**The board that a treadmill's runner lands on, through the belt**

Datum: the rear roller's axis, on the machine's centreline.

- Rollers: 100.5 mm across, with the front one 1,610 mm ahead. The rear one comes 19 mm forward during fitting.
- Six rubber buffers with M10 threaded steel sockets carry it, at 125, 795 and 1,425 mm, 365 mm to each side. Their tops are 24.1 mm above the datum.
- The belt's underside runs 50.25 mm above the datum.
- A 0.5 mm sliding sheet is glued to the top, and another underneath.
- Foot rails on top are held by 4.8 mm screws from below, at 266.5, 626.5, 986.5 and 1,346.5 mm, 317 mm to each side.
- Side trims stand 408 mm from the centreline.
- Footfalls of 4.4 kN, for years, indoors.
- 3,000 a year.

Buffers and belt leave 26.15 mm. A stock 25 mm board with its two sheets makes 26 mm, so the belt just clears it until a foot presses down.

MDF is flat, even and cheap to saw. A footfall midway between buffers gives 4.4 kN x 730 / 4 = 803 N m. Over the 670 mm between rows that is 11.5 MPa, about two thirds of the 18 MPa that standard MDF of this thickness is good for. Fatigue has to be tested.

The board is 1,459 mm long. It stops 21 mm from the rear roller, just enough for the roller's 19 mm of fitting travel, and 30 mm from the front one. It is 780 mm wide, which leaves 20 mm of board outside the buffer holes.

MDF holds machine threads badly, so every hole is a plain through hole: six of 10.5 mm for M10 screws into the buffers, and eight of 5.2 mm for the foot rails' screws. All are drilled in one jig.

CAD program (CadQuery, mm):

```python
"""Deck. x = 0 lies 135 mm behind the rear roller's axis; z = 0 is the board's underside, 24.6 mm above that axis."""

import cadquery as cq

SIDES = (1, -1)
DECK_X = (206, 1665)
DECK_HALF = 390
DECK_T = 25
CUSHION_X = (260, 930, 1560)
RAIL_Y = 365
TREAD_X = (283, 1600)
TREAD_SCREW_X = (-540, -180, 180, 540)
TREAD_SCREW_Y = 317

TREAD_MID = sum(TREAD_X) / 2

result = (
    cq.Workplane("XY")
    .center(sum(DECK_X) / 2, 0)
    .rect(DECK_X[1] - DECK_X[0], 2 * DECK_HALF)
    .extrude(DECK_T)
    .faces(">Z")
    .workplane(origin=(0, 0, 0))
    .pushPoints([(x, s * RAIL_Y) for x in CUSHION_X for s in SIDES])
    .hole(10.5)
    .faces(">Z")
    .workplane(origin=(0, 0, 0))
    .pushPoints([(TREAD_MID + x, s * TREAD_SCREW_Y) for x in TREAD_SCREW_X for s in SIDES])
    .hole(5.2)
)
```
